This plate carries a drive unit's column under a vehicle. Datum: the vehicle's flat underside and the column's axis; x forward, y across.

- Vehicle: M8 bolts at x 0 and -99, y ±132 mm, with some adjustment across.
- Column sleeve: 50 mm diameter, its 78 x 9 mm flange fitted from below, top 32 mm under the datum; four M6 from above on a 65 mm circle, at 45°.
- Lift bracket: foot at x -70, 90 mm across and 15 mm thick, 28 mm under the datum, two M6 from below at y ±14 mm.
- Spring hood: on top of the plate, standing up through an opening in the vehicle, its feet out to y ±95 mm; M6 at x -21 and -79, y ±83 mm; nuts 8.7 mm in the shank pressed in from below.
- Wheels swing beneath and rise to 34 mm under the datum.
- Loads: 907 N up through the hood, 44 N m of pitching from the sleeve, 2450 N up from the sleeve when the suspension bottoms, 1060 N down from the lift bracket.
- 400 a year.

Two levels 32 mm apart suggest a folded tray: wings against the vehicle, and a sunk floor for sleeve and lift bracket. Laser cutting and four bends make it from one sheet of 4 mm S355, then it is powder coated, with the nuts' holes masked so that the shanks still enter.

The tray is 130 mm wide, and its upright sides stiffen it lengthwise. Its floor is flat underneath at the 32 mm level, 2 mm above the highest wheel. The tray ends at x -12. In front a rounded nose, 88 mm across, surrounds the sleeve's 78 mm flange. The nose has no sides, so it relies on the 9 mm flange against the 44 N m, and its flexing should be tested.

The floor beside the flange is a weak spot when the suspension bottoms. Each side then takes 1225 N across the 24 mm from flange to side, on the 27 mm of floor that the flange covers behind the tray's end. That is about 200 MPa if flange and side both hold the floor level, and 400 if only one does, against the 355 at which S355 yields. Both figures spread the push evenly, but it comes at the column's axis, 12 mm in front of the tray's end. About the middle of those 27 mm it tips the flange with 62 N m, so the floor's front edge is stressed higher still. The floor may therefore take a set, and must be proved with 2450 N at the column's axis before the series is made. Measured likewise to the middle of the sheet, the lift bracket's foot ends 18 mm from the sides, so its 1060 N ask 240 MPa at most.

The wings span 294 mm. Outside y 95 they run forward to x 20, to reach the bolts at x 0. Slots of 9 x 20 mm lie across the vehicle and give the adjustment. Holes of 8.7 mm take the hood's nuts.

CAD program (build123d, mm):

```python
"""Mount plate. z is up, with the vehicle's underside at z = 193; the column's axis is at x = 0, y = 0."""

from math import cos, radians, sin
from build123d import *

CLEAR = {3: 3.2, 4: 4.5, 5: 5.5, 6: 6.6, 8: 9}
SLEEVE_D = 50
FLANGE_PCD = 65
PLATE, PLATE_R = 4, 4                       # bend radius of one thickness
TRAY_Z, TRAY_W, TRAY_FRONT, TRAY_BACK, RING_D, RING_BLEND = 161, 130, -12, -118, 88, 3
WING_Z, WING_SPAN, WING_FRONT, WING_STEP, WING_R = 193, 294, 20, 95, 5
SLOT, SLOT_X, SLOT_Y = (20, 9), (0, -99), 132           # for M8 bolts into the vehicle
CLINCH_SHANK = (8.7, 0.9)
FOOT_SCREWS = [(x, y) for y in (83, -83) for x in (-21, -79)]
POST_X = -70
POST_BOTTOM_Y = 14


def polar(radius, angle):
    return radius * cos(radians(angle)), radius * sin(radians(angle))


def rounded(corners, plane=Plane.XY):
    """An outline through corners (x, y) or (x, y, radius)."""
    with BuildSketch() as sketch:
        with BuildLine():
            Polyline([c[:2] for c in corners], close=True)
        make_face()
        for x, y, radius in (c for c in corners if len(c) == 3):
            fillet(sketch.vertices().sort_by_distance((x, y, 0))[0], radius)
    face = sketch.sketch.face()
    return plane * (face if face.normal_at().Z > 0 else -face)


def hat_section(crown, brim, span):
    """A bent hat of 4 mm plate: its crown's outer face and its brim's far face lie at these heights."""
    way, half = (1 if crown > brim else -1), TRAY_W / 2
    right = [(half, crown, PLATE_R + PLATE), (half, brim + way * PLATE, PLATE_R), (span / 2, brim + way * PLATE),
             (span / 2, brim), (half - PLATE, brim, PLATE_R + PLATE), (half - PLATE, crown - way * PLATE, PLATE_R)]
    return right + [(-c[0], *c[1:]) for c in right[::-1]]


FLANGE_HOLES = [polar(FLANGE_PCD / 2, 45 + 90 * k) for k in range(4)]


def nose(diameter, blend):
    """The round nose about the column, on the front edge of the tray."""
    half, back = TRAY_W / 2 - PLATE - PLATE_R, TRAY_FRONT - PLATE
    with BuildSketch() as sketch:
        add(rounded([(back, -half), (TRAY_FRONT, -half), (TRAY_FRONT, -diameter / 2, blend), (0, -diameter / 2),
                     (0, diameter / 2), (TRAY_FRONT, diameter / 2, blend), (TRAY_FRONT, half), (back, half)]))
        Circle(diameter / 2)
    return sketch.sketch


def wing():
    """The flat of the left wing, from its bend outward, with its slots."""
    root, tip = TRAY_W / 2 + PLATE_R, WING_SPAN / 2
    with BuildSketch() as sketch:
        add(rounded([(TRAY_BACK, root), (TRAY_FRONT, root), (TRAY_FRONT, WING_STEP, 2), (WING_FRONT, WING_STEP, WING_R),
                     (WING_FRONT, tip, WING_R), (TRAY_BACK, tip, WING_R)]))
        with Locations(*[(x, SLOT_Y) for x in SLOT_X]):
            SlotOverall(*SLOT, rotation=90, mode=Mode.SUBTRACT)
        with Locations(*[(x, y) for x, y in FOOT_SCREWS if y > 0]):
            Circle(CLINCH_SHANK[0] / 2, mode=Mode.SUBTRACT)
    return sketch.sketch


def tray_holes():
    with BuildSketch() as holes:
        Circle(SLEEVE_D / 2 + 0.2)
        with Locations(*FLANGE_HOLES, (POST_X, POST_BOTTOM_Y), (POST_X, -POST_BOTTOM_Y)):
            Circle(CLEAR[6] / 2)
    return holes.sketch


with BuildPart() as mount:
    extrude(rounded(hat_section(TRAY_Z, WING_Z, TRAY_W + 2 * PLATE_R + PLATE), Plane.YZ.offset(TRAY_BACK)), TRAY_FRONT - TRAY_BACK)
    extrude(Plane.XY.offset(TRAY_Z) * nose(RING_D, RING_BLEND), PLATE, dir=(0, 0, 1))
    for flat in (wing(), wing().mirror(Plane.XZ)):
        extrude(Plane.XY.offset(WING_Z) * flat, PLATE, dir=(0, 0, -1))
    extrude(Plane.XY.offset(TRAY_Z) * tray_holes(), PLATE, dir=(0, 0, 1), mode=Mode.SUBTRACT)

result = mount.part
```
